Two of these rails join the front and rear cross beams of a 28 kg spraying drone, one on each side of its tank, and 2,000 are needed a year. From the rail's middle, each beam grips it from 28 mm outward in a mouth 24.2 mm wide at its narrowest and 45 mm high, with M4 screws from above and below at 38, 52 and 66 mm; a plate that holds the tank down is screwed underneath at ±14 mm. At full thrust the rotors bend each rail upward with up to 74 N m, and battery, arm and sensor cables must run from beam to beam out of the spray.

The cables want a tube and the bending wants depth, so the rail is a box 24 x 45 mm and 144 mm long. Its section is constant, which suits extrusion in 6063-T6; each piece is then sawn, tapped and anodised.

Side walls are 1.5 mm, top and bottom 2 mm. M4 threads would have little hold in 2 mm, so a rib inside the top and another inside the bottom bring the metal to 6 mm, one and a half times the screw's diameter. The ribs lie on the centreline and leave the duct open on both sides of them.

With the screw holes taken out, the section modulus is about 2,900 mm³. The full 74 N m then gives 26 MPa, far below the alloy's yield. Three screws on each face at each end share the couple: 74 N m over 45 mm is 1.6 kN, or about 550 N a screw.

The model, in OpenSCAD:

```openscad
// Side rail.

$fn = 96;

RAIL_W = 24;
RAIL_H = 45;
RAIL_L = 144;
RAIL_WALL = 1.5;
RAIL_RIB = 6;
RAIL_SCREWS = [38, 52, 66];
RETAINER_SCREW = 14;

eps = 0.01;

// The right half of an outline, followed by its mirror image.
function both_sides(points) = concat(
    points,
    [for (i = [len(points) - 1 : -1 : 0]) [-points[i][0], points[i][1]]]
);

module outline(points, radius) {
    offset(r = radius) offset(delta = -radius)
        offset(r = -radius) offset(delta = radius)
            polygon(points);
}

// A box with a rib along top and bottom for the screws; the inside is the cable duct.
module rail_section() {
    x = RAIL_W / 2 - RAIL_WALL;
    z = RAIL_H / 2 - 2;
    rib = RAIL_H / 2 - RAIL_RIB;
    difference() {
        offset(r = 2) square([RAIL_W - 4, RAIL_H - 4], center = true);
        outline(both_sides([[3.5, -rib], [4.5, -z], [x, -z], [x, z], [4.5, z], [3.5, rib]]), 1);
    }
}

RAIL_TAPS = [for (end = [1, -1], y = RAIL_SCREWS, way = [1, -1]) [end * y, way]];
RETAINER_TAPS = [for (end = [1, -1]) [end * RETAINER_SCREW, -1]];

difference() {
    rotate([90, 0, 0])
        linear_extrude(height = RAIL_L, center = true)
            rail_section();
    for (tap = concat(RAIL_TAPS, RETAINER_TAPS))
        translate([0, tap[0], 0])
            rotate([tap[1] > 0 ? 0 : 180, 0, 0])
                cylinder(d = 4, h = RAIL_H / 2 + eps);
}
```
